A robot's wiring harness, about 11 mm thick in its braid, runs down the middle of a hollow reducer whose shaft spins at up to 3,750 rpm. A sleeve must keep the two apart. It hangs from the floor of the slowly turning link above: an 8 mm thick wall with a 27 mm H7 bore. Measured down from that floor's upper face, the spinning bore is 29 mm across and runs from 9 to 81.5 mm. Screw heads on the floor begin 25 mm from the axis. The harness twists by 170° each way and must not chafe at either end. Plugs up to 12.5 mm long have to pass through. Dry, enclosed space; 20 needed yearly.

With 29 mm outside and a harness to pass inside, the wall has to be thin. Turned 6061 aluminium gives a straight tube with a 24 mm bore and a 1.3 mm wall. Its 26.6 mm outside leaves 1.2 mm all round to the spinning shaft.

Only the top 7 mm is a fit: 26.96 mm across, set in the 27 mm bore with retaining compound, so there are no screws near the harness. A flange 35 mm across and 2 mm thick sets the depth and stays clear of the screw heads.

The tube reaches 88 mm down, 6.5 mm past the end of the spinning bore, so the harness can't touch that edge. The upper mouth flares by 2 mm. The tube turns with the link above, so its lower mouth rubs round the harness, and a 0.5 mm chamfer would leave two sharp corners there to chafe it. The lower mouth's inner edge is therefore rounded to 1 mm, which the 1.3 mm wall allows, and both corners of the flare are rounded to 1 mm as well, all polished smooth.

The model, in FreeCAD:

```python
"""J1 cable tube."""

import math
import FreeCAD as App
import Part
from FreeCAD import Vector

MOUTH_ROUND = 1  # radius of the edges that the harness rubs on; polished smooth
J1_GEAR_BORE = 29
TUBE_WALL, TUBE_FLANGE = 1.5, 2


def corner_arc(before, corner, after, radius):
    """The arc that rounds a corner between two straight lines."""
    a = (before - corner).normalize()
    b = (after - corner).normalize()
    half = a.getAngle(b) / 2
    setback = radius / math.tan(half)
    middle = corner + (a + b).normalize() * (radius / math.sin(half) - radius)
    return Part.Arc(corner + a * setback, middle, corner + b * setback)


def spun(points, *rounds):
    """A profile of (r, z) revolved about z; rounds are (index of a point, radius)."""
    corners = [Vector(x, 0, z) for x, z in points]
    starts, ends = list(corners), list(corners)
    edges = {}
    for k, radius in rounds:
        arc = corner_arc(corners[k - 1], corners[k], corners[(k + 1) % len(corners)], radius)
        starts[k], ends[k] = arc.StartPoint, arc.EndPoint
        edges[k] = arc.toShape()
    profile = []
    for k in range(len(corners)):
        if k in edges:
            profile.append(edges[k])
        profile.append(Part.LineSegment(ends[k], starts[(k + 1) % len(corners)]).toShape())
    face = Part.Face(Part.Wire(profile))
    return face.revolve(Vector(0, 0, 0), Vector(0, 0, 1), 360)


def turned(outside, inside, *rounds):
    """A lathe piece from its outside and its bore, both as (r, z) with z rising; rounds count the points up the outside, then down the bore."""
    return spun(outside + inside[::-1], *rounds)


seat = 7
length = 88

r = J1_GEAR_BORE / 2 - 1
bore = r - TUBE_WALL
tube = turned([(r - 0.2, -length), (r - 0.2, -seat - 1), (r - 0.02, -seat), (r - 0.02, 0), (r + 4, 0), (r + 4, TUBE_FLANGE)],
              [(bore, -length), (bore, 0), (bore + 2, TUBE_FLANGE)],
              *[(k, MOUTH_ROUND) for k in (6, 7, 8)])  # the flare's two corners and the lower mouth

result = tube
Part.show(result)
```
